Two ball bearings must be held in line for a small shaft that turns at up to 10,000 rpm.

- Datum: the sleeve's inner end, z = 0; mm.
- Bearings: 5 x 11 x 5, at z = 0 to 5 and 9.5 to 14.5. Inner rings are 6.9 across outside and must run free.
- Shaft: its shoulder, at z = 14.5, rests on the outer bearing's inner ring, which is bonded to it. It slides in the inner bearing, and a clip on it, 7 across, stands 0.2 under that bearing, at z = -0.8 to -0.2.
- Housing: a seat 14.6 across from z = 0 to 1.2, with a stop of 13.6 bore under it; from there a wider bore, 17.7 growing to 18.2 at its mouth, z = 21.2. Adhesive may be used.
- A driven stem 9.6 across reaches in to z = 15.1, with a cross pin 10 long turning at z = 20.1.
- Load: 10 N sideways on the shaft at z = 45.6, and up to 50 N along it, either way, when a wheel is changed.
- 20,000 a year.

The overhung load puts 10 × 43.1 / 9.5 = 45 N on the outer bearing and 35 N on the inner. Those are small forces for plastic, so the sleeve is moulded in ABS, with a core pin from each end.

A wall between the bearings, bored 9.4 to 9.6 mm, gives both outer rings a shoulder. Thrust inward rests on one shoulder. Thrust outward is held by the outer bearing's press, and by the other shoulder if that slips 0.2 mm. The inner rings stay clear.

Each seat is 10.94 mm, a press of 0.06 mm, and has no draft. It grips only 2.8 mm of the bearing's 5 mm width, so the undrafted steel is short. Beyond it, a lead-in opens to 11.2 mm and guides the bearing in.

The outer mouth widens to 11.5 mm, which leaves the cross pin about 0.7 mm at each end. Outside, the sleeve is 14.4 mm at the housing's seat and carries an 18 mm cap, 1.6 mm thick, that centres it in the mouth and closes the housing.

The part in CadQuery (millimetres):

```python
"""Bearing sleeve. Two short press seats without draft, each behind a lead-in, with the shoulders of the outer rings between them."""

import cadquery as cq

PLAY = 0.1
ADAPTER_Z = 160.3
ADAPTER_H = 22.4
SLEEVE_Z, SLEEVE_D, CAP_D, CAP_T = 161.5, 14.4, 18, 1.6
SLEEVE_H = ADAPTER_Z + ADAPTER_H - SLEEVE_Z
BEARING_D = 11
BEARING_W = 5
BEARING_Z = (SLEEVE_Z, 171)
BEARING_SEAT = BEARING_D - 0.06

seat, mouth, grip, lead, waist = BEARING_SEAT, BEARING_D + 2 * PLAY, 2.8, 0.5, BEARING_D - 1.6
upper, neck = BEARING_Z[1] - SLEEVE_Z, SLEEVE_H - CAP_T
neck_d = SLEEVE_D + 0.5

# corners: diameter and height
profile = [
    (mouth + PLAY, 0), (SLEEVE_D, 0), (neck_d, neck), (CAP_D, neck), (CAP_D, SLEEVE_H), (mouth + 3 * PLAY, SLEEVE_H),
    (mouth, upper + grip + lead), (seat, upper + grip), (seat, upper), (waist + 2 * PLAY, upper),
    (waist, BEARING_W), (seat, BEARING_W), (seat, BEARING_W - grip), (mouth, BEARING_W - grip - lead),
]

result = (
    cq.Workplane("XZ")
    .polyline([(d / 2, z) for d, z in profile])
    .close()
    .revolve(360, (0, 0, 0), (0, 1, 0))
    # the corner under the cap
    .edges("%CIRCLE")
    .filter(lambda e: abs(e.radius() - neck_d / 2) < 0.01)
    .fillet(0.5)
)
```
